Under the tail of a quadcopter hang a radio receiver and its antenna. Design what holds them against the plate above and shields them when the aircraft lands on its belly. Datum: midway between the motors, y forward, the plate's underside z = 0.

- Receiver: 11 x 18 x 2.8 mm, centred at y = -41.5. Its wires rise through the plate near (8.5, -45).
- Antenna: a 1 mm rod across the aircraft, 55 mm long, at y = -63.7, z = -1.3. Its middle body is 8 x 2.6 x 2.4 mm. A 1.1 mm lead joins it to the receiver.
- M2 screws at (±12.8, -25.6) also clamp a lower plate, whose top is at z = -4 and which ends at y = -28.6. M2 screws at (±12.8, -57.6) hold this piece alone.
- Out to x = ±15.5, the arms reach back to y = -22.2. The ground is at z = -14.

The screws must stay tight. 5,000 a year.

A part that meets the ground and must not shade an antenna should be soft and non-metallic, so I mould it in TPU.

It is 4 mm deep, to fill the gap above the lower plate, with a 1 mm belly behind that plate. The receiver's pocket is 25.6 x 21.4 mm and 3.5 mm deep, which leaves room beside it for the wires. Adhesive film holds the receiver in its place. The floor under it is 1.5 mm thick throughout and the side walls about 1.8 mm. For this the belly runs forward past the pocket's front edge, to y = -29.8. If it started only 0.3 mm behind that edge, a strip of floor there would be 0.5 mm thick, and a hard landing could tear it. The belly still clears the lower plate by 1.2 mm. Behind lie a pocket for the antenna's body, a cross groove for the rod and a 2 mm groove for the lead. All open upward, so one core forms them, and the plate above closes them.

TPU creeps under a screw. The four holes are therefore 2.9 mm at their narrow end and grip pressed-in 3 mm metal sleeves, which take the clamp. At the rear pair the tray thins to 1.5 mm ears, so the screw heads lie above its underside and do not scrape. The sleeves there have a 4 x 0.3 mm flange under the ear, since a 3.5 mm screw head alone would overlap the soft ear by only 0.25 mm. The outer flanks have 2 degrees of draft.

CAD program (build123d, mm):

```python
"""Receiver tray. Under the tail: holds the receiver and its T antenna under the plate above.

Here z = 0 is the ground; the plate's underside, the brief's z = 0, is at MIDDLE_Z = 14.
"""

import math
from build123d import *

ARM_T = 4
ARM_Z = 10
MIDDLE_Z = ARM_Z + ARM_T
DRAFT = 1
POST_X = 12.8
MID_POST = (POST_X, -25.6)
REAR_POST = (POST_X, -57.6)
LIMITER_D = 3
LIMITER_GRIP = 0.1
EAR_T = 1.5
TRAY_EDGE = [(8, -29.2), (10, -22.9), (15.4, -22.9), (15.4, -28.5), (14.6, -31), (14.6, -53.5), (15.4, -55), (15.4, -60.4), (9.6, -60.4), (9, -67)]
TRAY_ROOM, TRAY_FLOOR, TRAY_EAR_Z, TRAY_EAR_Y = (12.8, -52.2, -30.8), 0.5, MIDDLE_Z - EAR_T, -53.6
TRAY_BELLY, TRAY_BELLY_H = (14.3, -53.2, -29.8), 1  # half width, from y, to y; backs the whole floor of the receiver's pocket
DIPOLE_Y = -63.7
DIPOLE_Z = 12.7
DIPOLE_BODY = (8, 2.6, 2.4)


def both_sides(half):
    """A closed outline from its right half."""
    return half + [(-x, y) for x, y in reversed(half) if x]


def pair(*points):
    return [(side * x, y) for x, y in points for side in (1, -1)]


def inset(points, by):
    """The outline with each side moved inward."""
    way = math.copysign(1, sum(a[0] * b[1] - a[1] * b[0] for a, b in zip(points, points[1:] + points[:1])))
    moved = []
    for before, at, after in zip(points[-1:] + points[:-1], points, points[1:] + points[:1]):
        u, v = (Vector(at) - Vector(before)).normalized(), (Vector(after) - Vector(at)).normalized()
        shift = Vector(-u.Y - v.Y, u.X + v.X) * (way * by / (1 + u.dot(v)))
        moved.append((at[0] + shift.X, at[1] + shift.Y))
    return moved


def rectangle(x0, x1, y0, y1):
    return [(x0, y0), (x1, y0), (x1, y1), (x0, y1)]


def slope(height, angle=DRAFT):
    return abs(height) * math.tan(math.radians(angle))


def rounded(points, radius):
    with BuildSketch() as sketch:
        Polygon(*points, align=None)
        if radius:
            fillet(sketch.vertices(), radius)
    return sketch.sketch


def lofted(levels, plane=Plane.XY, radius=0):
    """A solid with straight flanks through outlines, each given as (height over the plane, points)."""
    with BuildPart() as part:
        for height, points in levels:
            with BuildSketch(plane.offset(height)):
                add(rounded(points, radius))
        loft(ruled=True)
    return part.part


def prism(points, start, end, plane=Plane.XY, radius=0, over=-math.inf):
    """Its corners are rounded; with over, only those that lie higher than that in the sketch."""
    with BuildPart() as part:
        with BuildSketch(plane.offset(start)) as sketch:
            Polygon(*points, align=None)
            if radius:
                fillet([v for v in sketch.vertices() if v.Y > over], radius)
        extrude(amount=end - start)
    return part.part


def drafted(points, start, end, plane=Plane.XY, radius=0, angle=DRAFT):
    """A prism that narrows from start to end."""
    return lofted([(start, points), (end, inset(points, slope(end - start, angle)))], plane, radius)


def block(x0, x1, y0, y1, z0, z1):
    return prism(rectangle(x0, x1, y0, y1), z0, z1)


def turned(profile):
    """A solid of revolution about z from (diameter, z) points."""
    with BuildPart() as part:
        with BuildSketch(Plane.XZ):
            Polygon(*[(d / 2, z) for d, z in profile], align=None)
        revolve(axis=Axis.Z)
    return part.part


def pin(d, start, end, angle=0):
    """A round rod along z that narrows from start to end by its draft."""
    return turned([(0, start), (d, start), (d - 2 * slope(end - start, angle), end), (0, end)])


half, rear, front = TRAY_ROOM
width, length, height = DIPOLE_BODY
with BuildPart() as tray:
    add(drafted(both_sides(TRAY_EDGE), MIDDLE_Z, ARM_Z, radius=1, angle=2))
    add(drafted(rectangle(-TRAY_BELLY[0], *TRAY_BELLY), ARM_Z, ARM_Z - TRAY_BELLY_H, radius=2, angle=25))
    add(drafted(rectangle(-half, half, rear, front), MIDDLE_Z, ARM_Z + TRAY_FLOOR, radius=2), mode=Mode.SUBTRACT)
    for side in (1, -1):
        add(prism(rectangle(side * (POST_X - 3), side * 20, -70, TRAY_EAR_Y), ARM_Z, TRAY_EAR_Z), mode=Mode.SUBTRACT)
    add(drafted(rectangle(-width / 2 - 0.2, width / 2 + 0.2, DIPOLE_Y - length / 2 - 0.15, DIPOLE_Y + length / 2 + 0.15), MIDDLE_Z, MIDDLE_Z - height - 0.1), mode=Mode.SUBTRACT)
    add(block(-12, 12, DIPOLE_Y - 0.6, DIPOLE_Y + 0.6, DIPOLE_Z - 0.6, MIDDLE_Z), mode=Mode.SUBTRACT)
    add(block(-1, 1, DIPOLE_Y, rear + 1, MIDDLE_Z - height - 0.1, MIDDLE_Z), mode=Mode.SUBTRACT)
    with Locations(*pair(MID_POST, REAR_POST)):
        add(pin(LIMITER_D - LIMITER_GRIP + 2 * slope(ARM_T), ARM_Z, MIDDLE_Z, DRAFT), mode=Mode.SUBTRACT)

result = tray.part
```
